This cover closes a small servo from below and carries the heads of its case screws. Datum: plan centre, z = 0 at the base; sizes in mm.

- Meets the case above at z 4.6, where that is 40.1 x 19.6 outside and 17.6 wide inside.
- Four 2 x 30 tapping screws on 36 x 15.5, heads 3.8 across and 1.65 high. Their threads start at z 25.6 and the tips must stay below z 32. Heads may stand up to 0.5 proud.
- The motor's 5 mm tail ends at z 2.6, x -10.25. If its glue softens it may sink 0.3 at most.
- A loose board, 16.6 wide, slopes 15 degrees down toward +x; its underside is at z 11.1 where x = 8. Ledges of the case above stop its top face at x 3.6 and x 14, along both sides. It must not drop or be bent.
- Half of a 5.6 x 3.0 lead opening, centred on the seam at the +x end.
- 500,000 a year, from a mould that opens straight.

A shallow ABS tray does it, with a 1.2 mm floor and walls of about 1 mm. The screws decide the corners: seating the heads at z 1.35 puts the tips at 31.35, inside the limit, and leaves the heads 0.3 mm proud. Recesses that deep would cut right through the floor, so it steps up over each one and keeps its full 1.2 mm where it joins the screw posts.

Two lips, 0.9 mm thick and 0.7 mm high, enter the case above with 0.05 mm of play and keep the side walls in line.

A thin rib rises to z 2.4 under the motor's tail. The motor can then sink only 0.2 mm. Two props at x = 8 follow the board's slope and stop 0.2 mm below it, so closing the case traps the board without bending it. The lead opening is a plain notch in the rim, which needs no slide.

CAD program (CadQuery, mm):

```python
"""Bottom cover."""

import math
import cadquery as cq

CASE_L, CASE_W, CASE_R = 40.5, 20.0, 1.0  # at the upper seam; fits the standard 41 x 20.5 cut-out
DRAFT = 0.5
LOW_SEAM, DECK = 4.6, 25.6
EDGE_R = 0.4
ROOF = 1.2
MIDDLE_WALL = 1.4
DECK_T = 1.3
FLOOR_T = 1.2
RIM_T = 0.9
RIM_H = 0.7
RIM_PLAY = 0.05
LIP_FROM, LIP_TO = -5.5, 14.9
CORNER_R, FLOOR_R = 0.6, 0.3
SCREW_L, SCREW_W = 36.0, 15.5  # spacing of the case screws
SCREW_CLEAR = 2.1
POST_R = 2.1
HEAD_SEAT, HEAD_RECESS_R = 1.35, 2.1
HEAD_PAD_R, HEAD_PAD_TOP = HEAD_RECESS_R + MIDDLE_WALL, HEAD_SEAT + FLOOR_T  # the floor steps over each recess at its full thickness
STAGES = [(0.25, 12, 64, 0.3, 20), (0.3, 12, 48, 0, 25), (0.3, 12, 48, 0, 25), (0.4, 13, 42, 0, 25)]
CENTRES = [m * (pinion + wheel) / 2 for m, pinion, wheel, *_ in STAGES]
OUTPUT_X = CASE_L / 2 - 10.0
CENTRE_X = OUTPUT_X - CENTRES[3]
MOTOR_X = CENTRE_X - CENTRES[0]
FLOAT = 0.2  # left free wherever a cover closes on a stack of pieces
MOTOR_L = 20.0
MOTOR_TAIL_D = 5.0
MOTOR_TAIL_H = 1.7
UNDER_DECK = DECK - DECK_T
BOARD_X, BOARD_Z, BOARD_TILT = 7.3, 11.3, 15
PROP_X, PROP_L = 8.0, 3.0
RELIEF_NECK = (5.6, 3.0)
RELIEF_R = 0.5
SCREWS = [(sx * SCREW_L / 2, sy * SCREW_W / 2) for sx in (1, -1) for sy in (1, -1)]


def level(z):
    return cq.Workplane("XY", origin=(0, 0, z))


def lean(height, angle=DRAFT):
    """How far a drafted wall leans over that height."""
    return height * math.tan(math.radians(angle))


LOW_INSET = lean(DECK - LOW_SEAM)  # the case is this much narrower a side at the lower seam


def case_outline(z, inset=0.0):
    """The case in plan, inset all round."""
    outline = cq.Sketch().rect(CASE_L - 2 * inset, CASE_W - 2 * inset).vertices().fillet(CASE_R - inset)
    return level(z).placeSketch(outline)


def screw_corners(z, r):
    """The four corners of the case in plan, each rounded about its screw."""
    corners = (
        cq.Sketch()
        .rarray(CASE_L, CASE_W, 2, 2)
        .rect(CASE_L - SCREW_L + 2 * r, CASE_W - SCREW_W + 2 * r)
        .reset()
        .vertices()
        .fillet(r)
    )
    return level(z).placeSketch(corners)


def strip(z, x0, x1, width, y=0.0):
    return cq.Workplane("XY", origin=((x0 + x1) / 2, y, z)).rect(x1 - x0, width)


def case_core(wall, post_r):
    """The room between walls and screw posts, from the seam down to the floor, with its corners rounded."""
    depth = LOW_SEAM - FLOOR_T
    posts = screw_corners(FLOOR_T, post_r + lean(depth)).extrude(depth, taper=DRAFT)
    core = level(LOW_SEAM).rect(CASE_L - 2 * wall, CASE_W - 2 * wall).extrude(-depth, taper=DRAFT).cut(posts)

    def is_corner(edge):
        c = edge.Center()
        upright = edge.BoundingBox().zlen > depth / 2
        return upright and (abs(c.x) > SCREW_L / 2 + 0.1 or abs(c.y) > SCREW_W / 2 + 0.1)

    core = core.edges().filter(is_corner).fillet(CORNER_R)
    return core.faces("<Z").edges().fillet(FLOOR_R)


def relief_notch():
    """The opening for the strain relief's neck, half on each side of the lower seam."""
    return (
        cq.Workplane("YZ", origin=(CASE_L / 2 - 3, 0, LOW_SEAM))
        .rect(*RELIEF_NECK)
        .extrude(4)
        .edges("|X")
        .fillet(RELIEF_R)
    )


def under_board():
    """All that lies below the board and its float."""
    return (
        cq.Workplane("XY")
        .box(2 * CASE_L, 2 * CASE_W, CASE_L)
        .translate((0, 0, -FLOAT - CASE_L / 2))
        .rotate((0, 0, 0), (0, 1, 0), BOARD_TILT)
        .translate((BOARD_X, 0, BOARD_Z))
    )


def board_prop(side):
    """A prop that keeps the board under its ledges without bending it"""
    prop = strip(FLOOR_T, PROP_X - PROP_L / 2, PROP_X + PROP_L / 2, ROOF, y=side * (lip_y - ROOF / 2))
    return prop.extrude(BOARD_Z, taper=DRAFT).intersect(under_board())


def head_pads():
    """The four steps of the floor over the screw heads' recesses"""
    return (
        level(FLOOR_T)
        .pushPoints(SCREWS)
        .circle(HEAD_PAD_R)
        .extrude(HEAD_PAD_TOP - FLOOR_T, taper=DRAFT)
        .faces(">Z")
        .edges()
        .fillet(FLOOR_R)
        .intersect(case_outline(FLOOR_T, MIDDLE_WALL / 2).extrude(HEAD_PAD_TOP))
    )


lip_y = CASE_W / 2 - MIDDLE_WALL + LOW_INSET - RIM_PLAY
lip_h = LOW_SEAM - FLOOR_T
flare = lean(lip_h)

cover = case_outline(LOW_SEAM, LOW_INSET).extrude(-LOW_SEAM, taper=DRAFT)
cover = cover.faces("<Z").edges().fillet(EDGE_R)
cover = cover.cut(case_core(MIDDLE_WALL - LOW_INSET, POST_R))

for side in (1, -1):  # lips that enter the middle case
    root = strip(
        FLOOR_T,
        LIP_FROM - flare,
        LIP_TO + 0.3 + flare,
        RIM_T + 0.2 + 2 * flare,
        y=side * (lip_y + 0.1 - RIM_T / 2),
    ).extrude(lip_h, taper=DRAFT)
    lip = strip(LOW_SEAM, LIP_FROM, LIP_TO, RIM_T, y=side * (lip_y - RIM_T / 2)).extrude(RIM_H)
    cover = cover.union(root).union(lip).union(board_prop(side))

cover = cover.union(head_pads())

# A rib under the motor's tail keeps the pinion in mesh if heat softens the glue
cover = cover.union(
    strip(FLOOR_T, MOTOR_X - MOTOR_TAIL_D / 2, MOTOR_X + MOTOR_TAIL_D / 2, RIM_T)
    .extrude(UNDER_DECK - MOTOR_L - MOTOR_TAIL_H - FLOAT - FLOOR_T)
)

# the screw heads sit in open corners
cover = cover.cut(screw_corners(0, HEAD_RECESS_R).extrude(HEAD_SEAT))
cover = cover.cut(
    level(LOW_SEAM)
    .pushPoints(SCREWS)
    .circle(SCREW_CLEAR / 2 + RIM_PLAY)
    .extrude(-LOW_SEAM, taper=DRAFT)
)
cover = cover.cut(relief_notch())

result = cover
```
